A robot station's cabinet needs a floor on its welded base. Measured from the column's axis, the base is 670 mm wide and runs from 765 mm in front to 560 behind; its two 100 mm wide side tubes, with 5 mm walls, lie 285 mm to either side. The column's foot, 364 mm wide, reaches from 200 in front to 162 behind. It is bolted down first, and the floor is lowered over it. Three units stand on the floor, about 65 kg together, with 9 mm holes: cabinet at 230 mm either side, 578 in front and 191 behind; controller at 209 either side, 515 and 315 in front; electrical plate at 0 and 205 either side, 238 in front. They are fitted from above. Dusty hall, 200 a year.

One plate has to carry three units and give every one of them a thread, because they are fitted from above and nobody should hold nuts underneath. S235 plate, laser cut, is 8 mm thick: eleven M8 holes tapped through it have 8 / 1.25 = 6.4 turns each.

The plate measures 634 x 1298 mm, which keeps its edges 18 mm inside the frame at the sides and 13.5 mm at the ends. A window of 384 x 382 mm lets it down over the column's foot, with 10 mm to spare at each side, 5 in front and 15 behind. A strip of 125 mm remains on either side of the window.

The plate alone does not keep the hall's dust out. The base is open below and the column's foot lies 130 mm under the plate, so the whole window would let dust into the cabinet. The side tubes and the seat plate that the foot is bolted to shut the space under the window at the sides and below; its front and rear have to be shut in the base, where they can be welded tight before the floor comes down. The base's designer is asked for two folded 3 mm sheets across the 470 mm between the side tubes, with their inner faces in line with the window's front and rear edges, and for a seat plate 402 mm deep instead of 362, so that it reaches 10 mm past the window at both ends and the sheets can stand on it. They are welded to seat and tubes. The seat's top lies 150 mm under the plate and the sheets are 145 mm high, with the top folded 20 mm outward, away from the window. An 8 mm strip of soft foam on each fold is squeezed to 5 mm when the floor is screwed down. As drawn, the base has neither the sheets nor the deeper seat, and dust still gets into the cabinet; both must be in the base before the floor is fitted.

Eight countersunk M5 screws hold it to the side tubes, in two rows 570 mm apart. Their heads lie 0.2 mm under the surface, so the floor stays flat.

CAD program (FreeCAD, mm):

```python
"""Deck."""

import FreeCAD as App
import Part
from FreeCAD import Vector

BASE_W = 670
BASE_FRONT = -765
BASE_REAR = 560
FRAME_TUBE_W = 100
SIDE_X = (BASE_W - FRAME_TUBE_W) / 2
DECK_T, DECK_INSET = 8, 18
DECK_SCREW_Y = (-640, -290, 60, 410)
STAND_W = 364
STAND_FRONT = -200
STAND_REAR = 162
CAB_FRONT = -595
CAB_REAR = 208
CAB_FLANGE = 28
CAB_BOLT_X = (-230, 230)
PANEL_Y = -215
PANEL_FOOT = 35
CONTROLLER_Y, CONTROLLER_SIZE = -415, (390, 275, 252)
CLEARANCE = {2.5: 2.9, 3: 3.4, 4: 4.5, 5: 5.5, 6: 6.6, 8: 9, 10: 11, 12: 13.5, 16: 17.5}


def slab(width, height, radius, thickness, centre=(0, 0), z=0):
    box = Part.makeBox(width, height, thickness, Vector(centre[0] - width / 2, centre[1] - height / 2, z))
    return box.makeFillet(radius, [e for e in box.Edges if e.BoundBox.ZLength > thickness / 2])


def tapped(spots, thread):
    return [Part.makeCylinder(thread / 2, DECK_T + 2, Vector(x, y, -1)) for x, y in spots]


def countersunk(spots, thread, sunk=0.2):
    d = CLEARANCE[thread]
    countersink = 2.24 * thread + 2 * sunk  # diameter
    deep = (countersink - d) / 2
    tools = []
    for x, y in spots:
        hole = Part.makeCylinder(d / 2, DECK_T - deep + 1, Vector(x, y, -1))
        head = Part.makeCone(d / 2, countersink / 2 + 0.5, deep + 0.5, Vector(x, y, DECK_T - deep))
        tools.append(hole.fuse(head))
    return tools


CAB_BOLTS = [(x, y) for y in (CAB_FRONT + CAB_FLANGE - 11, CAB_REAR - CAB_FLANGE + 11) for x in CAB_BOLT_X]
PANEL_BOLTS = [(x, PANEL_Y - PANEL_FOOT + 12) for x in (-205, 0, 205)]
CONTROLLER_BOLTS = [(x * (CONTROLLER_SIZE[0] / 2 + 14), CONTROLLER_Y + y) for x in (-1, 1) for y in (-100, 100)]
DECK_HOLES = [*countersunk([(x, y) for x in (-SIDE_X, SIDE_X) for y in DECK_SCREW_Y], 5),
              *tapped(CAB_BOLTS + PANEL_BOLTS + CONTROLLER_BOLTS, 8)]

deck = slab(BASE_W - 2 * DECK_INSET, BASE_REAR - BASE_FRONT - 1.5 * DECK_INSET, 4, DECK_T, (0, (BASE_REAR + BASE_FRONT) / 2))
# The two dust sheets asked for in the base belong under the front and rear edges of this window
window = slab(STAND_W + 20, STAND_REAR - STAND_FRONT + 20, 10, DECK_T + 2, (0, (STAND_REAR + STAND_FRONT) / 2 + 5), -1)
deck = deck.cut(window)
for hole in DECK_HOLES:
    deck = deck.cut(hole)

result = deck
Part.show(result)
```
